Wanted: the fixed part of an open drone motor, 1,200 a year. It holds the wound stator and both shaft bearings. Heights in mm from the arm's top face, on which it stands.

- Arm: four M3 screws on a 19 circle come from below and reach up to 3.5.
- Stator: bore 12.06, from 6.3 to 13.3, glued on. Its windings hang down to 4.5 and begin 7.7 from the axis.
- Bearings: two of 4 x 9 x 4. The lower one's bottom face is at 3.5, the upper one's top face at 14.3.
- Shaft: 4 across. A washer and screw head in its lower end, 5 across and down to 1.2, pull upward on the lower bearing's inner ring.

The rotor lifts 20 N and turns at 21,500 rpm; the peak torque is 0.3 N m. The magnets run only 0.22 from the stator, so the bearings must be in line. Dry air, some grit. Low mass matters.

Alignment decides the process. The base is turned from 7075-T6 bar, so that tube and bearing seats share one axis; then the foot is milled and the piece anodised with both bearing seats plugged, since a film 0.01 mm thick would narrow them by about 0.01 mm and pinch the bearings.

Both seats are bored to 8.99 mm for a press fit, in one chucking, the far one by back-boring, with a 7.8 mm shoulder between them. Thrust pulls the lower bearing up against that shoulder, so the 20 N goes into solid metal and not through the press fit.

The tube is 12 mm outside, which leaves 1.5 mm of wall round the bearings and 0.03 mm a side for the stator's glue. A step 13.6 mm across stops the stator at 6.3 mm and stays inside the windings.

The foot is a cross with arms 6.4 mm wide, since metal is needed only round the screws. The torque loads each by 0.3 / (4 x 0.0095) = 8 N. At 3.8 mm thick it keeps the screw tips inside their holes and stays 0.7 mm below the windings.

CAD program (FreeCAD, mm):

```python
"""Motor base."""

import math
import FreeCAD as App
import Part
from FreeCAD import Vector

MOTOR_PCD = 19  # 2807 motor foot: four M3 on a 19 mm circle
FOOT_T, FOOT_R, FOOT_W, FOOT_HUB = 3.8, 13.5, 6.4, 7.5
TUBE_D, STATOR_SEAT_D, BEARING_SHOULDER = 12, 13.6, 7.8
BEARING_W = 4
BEARING_Z, BEARING_SEAT = (3.5, 10.3), 8.99  # seats N7
TUBE_TOP = BEARING_Z[1] + BEARING_W
STATOR_Z = 6.3


def turned(profile):
    """The half section (radius, height) of a round piece, ready to revolve about Z."""
    points = [Vector(x, 0, z) for x, z in profile]
    return Part.Face(Part.makePolygon(points + points[:1]))


def on_arm(motor, heading, along, across=0):
    c, s = math.cos(math.radians(heading)), math.sin(math.radians(heading))
    return motor[0] + along * c - across * s, motor[1] + along * s + across * c


MOTOR_HOLES = [on_arm((0, 0), 45 + 90 * k, MOTOR_PCD / 2) for k in range(4)]


def motor_foot():
    fillet = 2.2
    half = FOOT_W / 2
    end = FOOT_R - half  # centre of the round arm end
    # centre of the fillet between hub and arm
    across = half + fillet
    along = math.sqrt((FOOT_HUB + fillet) ** 2 - across ** 2)
    slope = math.atan2(across, along)
    hub_x, hub_y = FOOT_HUB * math.cos(slope), FOOT_HUB * math.sin(slope)
    middle = (slope + math.pi + 1.5 * math.pi) / 2
    mid_x, mid_y = along + fillet * math.cos(middle), across + fillet * math.sin(middle)

    edges = []
    for angle in (45, 135, 225, 315):
        def p(x, y, heading=angle):
            return Vector(*on_arm((0, 0), heading, x, y), 0)

        edges += [
            Part.Arc(p(hub_x, -hub_y), p(mid_x, -mid_y), p(along, -half)).toShape(),
            Part.LineSegment(p(along, -half), p(end, -half)).toShape(),
            Part.Arc(p(end, -half), p(FOOT_R, 0), p(end, half)).toShape(),
            Part.LineSegment(p(end, half), p(along, half)).toShape(),
            Part.Arc(p(along, half), p(mid_x, mid_y), p(hub_x, hub_y)).toShape(),
            Part.Arc(p(hub_x, hub_y), p(FOOT_HUB, 0, angle + 45), p(hub_x, -hub_y, angle + 90)).toShape(),
        ]
    return Part.Face(Part.Wire(edges))


r, bore, lead = TUBE_D / 2, BEARING_SEAT / 2, 0.3
lower = BEARING_Z[0] + BEARING_W
origin, axis = Vector(0, 0, 0), Vector(0, 0, 1)

part = motor_foot().extrude(Vector(0, 0, FOOT_T))
for x, y in MOTOR_HOLES:
    part = part.cut(Part.makeCylinder(1.5, FOOT_T + 2, Vector(x, y, -1)))
tube = turned([(0, 0), (STATOR_SEAT_D / 2, 0), (STATOR_SEAT_D / 2, STATOR_Z), (r, STATOR_Z), (r, TUBE_TOP - lead), (r - lead, TUBE_TOP), (0, TUBE_TOP)]).revolve(origin, axis, 360)
part = part.fuse(tube).removeSplitter()
seats = turned([(0, 0), (bore + lead, 0), (bore, lead), (bore, lower), (BEARING_SHOULDER / 2, lower), (BEARING_SHOULDER / 2, BEARING_Z[1]), (bore, BEARING_Z[1]), (bore, TUBE_TOP - lead), (bore + lead, TUBE_TOP), (0, TUBE_TOP)]).revolve(origin, axis, 360)
part = part.cut(seats).removeSplitter()

result = part
Part.show(result)
```
